A gripper's jaw hangs at right angles under a carriage plate, and this part stiffens the outer corner between them. Datum: the corner line; y outward along the plate's underside, z down the jaw's outer face. The carriage plate is 15 thick and reaches to y 92. It has countersunk holes for M8 at y 40 and 70. The jaw is 20 thick and has one at z 50. A carton pushes the jaw outward with 3.3 kN, 558 below the corner, which makes 1.84 kN m. Two of these and two braces on the inner side share it about equally. Beyond the corner there is free space, but for the heads of four M5 cap screws that hold the carriage. They are 8.5 across and 5 high, and stand under the plate at y 35 and 71, 16 to each side of the gusset's middle. Two per gripper, 400 a year.

The carton pushes the jaw outward and closes this corner, so the gusset is squeezed, and its screws have to stop it from sliding. Its quarter share is 0.46 kN m. Acting near the lower end, about 55 below the plate, that is 8.4 kN. Spread over 20 × 30 mm it gives 14 MPa. The same 8.4 kN pushes the gusset outward along the plate. Even without friction the two upper M8 hold it, at 4.2 kN or 115 MPa of shear each; class 8.8 yields at about 370. The plate answers with about 6.1 kN near the outer end, 75 from the corner, which the side screw bears at about 170 MPa.

I make it 88 long under the plate, just inside its edge, and 66 high on the jaw. The outer end is 24 high and the lower end 30 wide; the corner between them is cut off, because it would carry nothing.

The thickness of 20 leaves 6 mm of metal on each side of the M8 threads in its edges, and clears the carriage screws' heads by 1.75 on each side. The two upper threads are 14 deep and the side one 18.

It is laser-cut from 6061-T6 plate, tapped on two edges, tumbled and anodised. The shape is symmetrical through its thickness, so one piece fits left and right.

The part in CadQuery (millimetres):

```python
"""Jaw gusset. The brief's corner line lies at y = -290, z = -257; here outward is -y, and z runs up. x = 0 is the middle of the thickness."""

import math
import cadquery as cq

PITCH = {3: 0.5, 4: 0.7, 5: 0.8, 6: 1, 8: 1.25, 10: 1.5, 12: 1.75, 16: 2, 20: 2.5}  # ISO 261, coarse
DRILL_POINT = 0.5 / math.tan(math.radians(59))  # height of a 118 degree point, times the diameter


def top(z, x=0, y=0):
    return cq.Plane((x, y, z), (1, 0, 0), (0, 0, 1))


def far(y, x=0, z=0):
    return cq.Plane((x, y, z), (1, 0, 0), (0, 1, 0))


DECK_TOP = -130
DECK_PLATE = 12
BEAM = (30, 70)
BEAM_TOP = DECK_TOP - DECK_PLATE
BEAM_UNDER = BEAM_TOP - BEAM[1]
CARRIAGE = (44, 77.5, 30)
JAW_OUTSIDE = -290
HEAD_TOP = BEAM_UNDER - CARRIAGE[2]
HEAD_PLATE = 15
JAW_TOP = HEAD_TOP - HEAD_PLATE
GUSSET, GUSSET_YS, GUSSET_ZS = (88, 66, 20), (JAW_OUTSIDE - 70, JAW_OUTSIDE - 40), (JAW_TOP - 50,)


def core_hole(screw, depth):
    """Diameter and depth of the drill that goes before a tap."""
    pitch = PITCH[screw]
    return round(screw - pitch + 0.01, 1), depth + 3 * pitch


def tapped(where, spots, screw, depth):
    """The holes as drill and tap leave them."""
    core, floor = core_hole(screw, depth)
    tool = (
        cq.Workplane("XZ")
        .polyline([
            (0, 0),
            (screw / 2, 0),
            (screw / 2, -depth),
            (core / 2, -depth),
            (core / 2, -floor),
            (0, -floor - core * DRILL_POINT),
        ])
        .close()
        .revolve(360, (0, 0), (0, 1))
        .val()
    )
    return cq.Workplane(where).pushPoints(spots).eachpoint(lambda loc: tool.moved(loc), useLocalCoordinates=True)


def make_jaw_gusset():
    reach, height, thickness = GUSSET
    corners = [
        (JAW_OUTSIDE, JAW_TOP),
        (JAW_OUTSIDE - reach, JAW_TOP),
        (JAW_OUTSIDE - reach, JAW_TOP - 24),
        (JAW_OUTSIDE - 30, JAW_TOP - height),
        (JAW_OUTSIDE, JAW_TOP - height),
    ]
    return (
        cq.Workplane("YZ")
        .polyline(corners)
        .close()
        .extrude(thickness / 2, both=True)
        .cut(tapped(top(JAW_TOP), [(0, y) for y in GUSSET_YS], 8, 14))
        .cut(tapped(far(JAW_OUTSIDE), [(0, -z) for z in GUSSET_ZS], 8, 18))
    )


result = make_jaw_gusset()
```
